This panel is what guests see where prints come out of a kiosk. Datum: the centre of the opening in the kiosk's side.
- The opening is 300 x 192 mm with 2 mm corners. The panel moves out through it with a drawer, so it needs about 1 mm free all round.
- Behind it is a flat steel drawer front, 280 x 180 mm, centred 2.5 mm above the datum and 5 mm inside the kiosk's outer face. The panel should end flush with that face.
- The steel has a print window, 160 x 36 mm, centred 49 mm above the datum. Prints and fingers pass through.
- Two pegs, 7.1 mm across, stand 2.5 mm out of the steel at 60 mm to each side and 40 mm below the datum.
- It must come off without tools, show no fixings, and fit only one way up.
- Indoors, with sticky hands; 100 a year.

No fixings may show and the drawer front is steel, so magnets hold the panel. With the drawer out, fingers pull it off by its sides, which stand 9 mm out past the steel. It is black acrylic, 5 mm thick to end flush. The colour runs right through, so cut and bevelled edges need no paint.

It is laser cut to 298 x 190 mm, which leaves the 1 mm gap. The corners are 3.5 mm, to clear the opening's 2 mm.

Pockets milled in the back take four magnets, 10 x 3 mm, near the corners. Two more pockets, 7.6 mm across and 3 mm deep, drop over the pegs with 0.5 mm of play. They lie 40 mm below the centre and 100 mm to each side, so that the panel fits only one way up. With the pegs at the brief's 60 mm, an inverted panel's window, then 30 to 68 mm below the centre, takes in both, so it seats flat and covers the print window. At 100 mm an inverted panel meets the pegs with solid acrylic, 15 mm beyond its window, and can't seat. The drawer front's designer is asked to move the pegs out to match, from 60 to 100 mm to each side. Until they have moved, this panel seats only upside down, so none is to be cut before then. All pockets leave 2 mm of acrylic in front.

The window is 162 x 38 mm, 1 mm larger all round than the steel's, so play in the panel doesn't make a ledge. Bevels of 3 mm outside and 2 mm at the window take off the sharp edges.

The model, in CadQuery:

```python
"""Bay cover. Its back lies on z = 0, and y points up; its window is larger all round than the steel's, by the gap that the cover has in the opening."""

import cadquery as cq

FOOT_T = 6
FOOT_PLATE_T = 5
PAD_H = 4
LEG_FREE = 230
FOOT_TOP = PAD_H + FOOT_PLATE_T + FOOT_T
BOTTOM = FOOT_TOP + LEG_FREE
BAY = (300, 192)
BAY_Z = BOTTOM + 166
BAY_GAP = 1
COVER_T = 5
COVER_R, COVER_BEVEL, WINDOW_R, WINDOW_BEVEL = 3.5, 3, 2, 2
WINDOW, WINDOW_Z = (160, 36), BOTTOM + 215  # passes a 152 wide print
MAGNET_D, MAGNET_T, MAGNETS = 10, 3, (230, 150)
PEGS, PEG_POCKET = ((-100, -40), (100, -40)), 7.6  # they locate the cover, one way up only: they stand too far out for an inverted one's window to take them in

window_w, window_h = (size + 2 * BAY_GAP for size in WINDOW)
window_y = WINDOW_Z - BAY_Z

window = (
    cq.Workplane("XY")
    .center(0, window_y)
    .rect(window_w, window_h)
    .extrude(COVER_T)
    .edges("|Z")
    .fillet(WINDOW_R)
)
magnets = cq.Workplane("XY").rarray(*MAGNETS, 2, 2).circle(MAGNET_D / 2 + 0.05).extrude(MAGNET_T)
pegs = cq.Workplane("XY").pushPoints(PEGS).circle(PEG_POCKET / 2).extrude(MAGNET_T)

cover = (
    cq.Workplane("XY")
    .rect(*(size - 2 * BAY_GAP for size in BAY))
    .extrude(COVER_T)
    .edges("|Z")
    .fillet(COVER_R)
    .faces(">Z")
    .edges()
    .chamfer(COVER_BEVEL)
    .cut(window)
    .faces(">Z")
    .edges(
        cq.selectors.BoxSelector(
            (-window_w / 2 - 1, window_y - window_h / 2 - 1, COVER_T - 1),
            (window_w / 2 + 1, window_y + window_h / 2 + 1, COVER_T + 1),
        )
    )
    .chamfer(WINDOW_BEVEL)
    .cut(magnets)
    .cut(pegs)
)

result = cover
```
